The deck of a gas chromatograph, a 1.5 mm stainless sheet with the hot inlet and detector on it, is lifted in and out by two handles. It weighs up to 3.5 kg, and one handle may briefly take all of it. When the deck is in, each handle reaches up through an opening in the body's top, 46 mm above the deck, and stays below a cover 79 mm above it. The handles' centres are 37 mm from the opening's side edges, and a hot box begins 16 mm behind its front edge. Yearly need: 1,600.

A plain angle of 1.5 mm stainless 304 is enough, laser cut and bent once. It matches the deck, so it can be spot welded without nuts or holes in the deck. The foot is 18 mm deep for the welds.

The upright is 64 mm wide and leaves 5 mm to the opening's side. At 62 mm high it stands about 15 mm above the body's top, where it can be gripped, and 17 mm below the cover. Being thin, it fits between the opening's front edge and the hot box. Only 12 mm are left for fingertips between upright and box, so the deck must be cold before anyone grips it.

The deck's weight acts about 70 mm behind the handles, and the welds lie about 9 mm in front of the upright. With 35 N on one handle and the deck held level, the foot sees 35 × (70 + 9) / 24 = 115 MPa at the welds, against a yield strength of about 210 MPa. The top corners are cut off by 12 x 22 mm so that they don't catch hands. Two 4 mm holes lie near the top edge.

CAD program (build123d, mm):

```python
"""Deck handle. Spot welded to the deck, at the front of the opening in the body's top. Its foot points forward, toward -Y."""

from build123d import *

LIP = 18
DECK_T = 1.5
HANDLE_HALF = 32
HANDLE_HIGH = 62
WAYS = {"+X": (1, 0, 0), "-X": (-1, 0, 0), "+Y": (0, 1, 0), "-Y": (0, -1, 0), "+Z": (0, 0, 1), "-Z": (0, 0, -1)}
STANDING = (Align.CENTER, Align.CENTER, Align.MIN)
CUT = Mode.SUBTRACT


def site(x, y, z, way="+Z", turn=0):
    """A place whose z axis points that way; for a screw, out of the face on which its head bears."""
    return Plane((x, y, z), (0, 1, 0) if way[1] == "X" else (1, 0, 0), WAYS[way]).location * Rot(0, 0, turn)


def sunk(sites, depth):
    return [s * Pos(0, 0, -depth) for s in sites]


def both(half):
    return (-half, half)


def holes(sites, d, depth=6, above=0):
    with Locations(*sunk(sites, depth)):
        Cylinder(d / 2, depth + above, align=STANDING, mode=CUT)


def outline(points, plane=Plane.XY):
    """A face through corners (u, v) or (u, v, radius)."""
    with BuildSketch(plane) as shape:
        Polygon(*[p[:2] for p in points], align=None)
        for p in points:
            if len(p) == 3:
                fillet(shape.vertices().sort_by_distance((p[0], p[1], 0))[0], p[2])
    return shape.sketch


def across(axis, at=0):
    """The sketch plane square to an axis: (y, z) for X, (x, z) for Y, (x, y) for Z."""
    return {"X": Plane.YZ.offset(at), "Y": Plane.XZ.offset(-at), "Z": Plane.XY.offset(at)}[axis]


def prism(axis, span, points, mode=Mode.ADD):
    extrude(outline(points, across(axis, span[0])), span[1] - span[0], dir=WAYS["+" + axis], mode=mode)


def fold(axis, span, points, t, radius=None):
    """Sheet of thickness t, bent about that axis. The points follow one face, with the metal on their left; a third value is that bend's inside radius."""
    path = [Vector(*p[:2]) for p in points]
    ways = [(b - a).normalized() for a, b in zip(path, path[1:])]
    lefts = [Vector(-w.Y, w.X) for w in ways]
    near, far = [points[0][:2]], [tuple(path[0] + lefts[0] * t)[:2]]
    for k in range(1, len(path) - 1):
        r = points[k][2] if len(points[k]) == 3 else radius or t
        outside = ways[k - 1].cross(ways[k]).Z > 0
        mitre = path[k] + (lefts[k - 1] + lefts[k]) * (t / (1 + lefts[k - 1].dot(lefts[k])))
        near.append((*points[k][:2], r + t * outside))
        far.append((mitre.X, mitre.Y, r + t * (not outside)))
    near.append(points[-1][:2])
    far.append(tuple(path[-1] + lefts[-1] * t)[:2])
    prism(axis, span, near + far[::-1])


with BuildPart() as handle:
    fold("X", both(HANDLE_HALF), [(-LIP, 0), (0, 0), (0, HANDLE_HIGH)], DECK_T)
    for side in (-1, 1):
        prism("Y", (-4, 2), [(side * HANDLE_HALF, HANDLE_HIGH - 22), (side * HANDLE_HALF, HANDLE_HIGH), (side * (HANDLE_HALF - 12), HANDLE_HIGH)], CUT)
    holes([site(x, 0, HANDLE_HIGH - 7, "+Y") for x in both(12)], 4)

result = handle.part
```
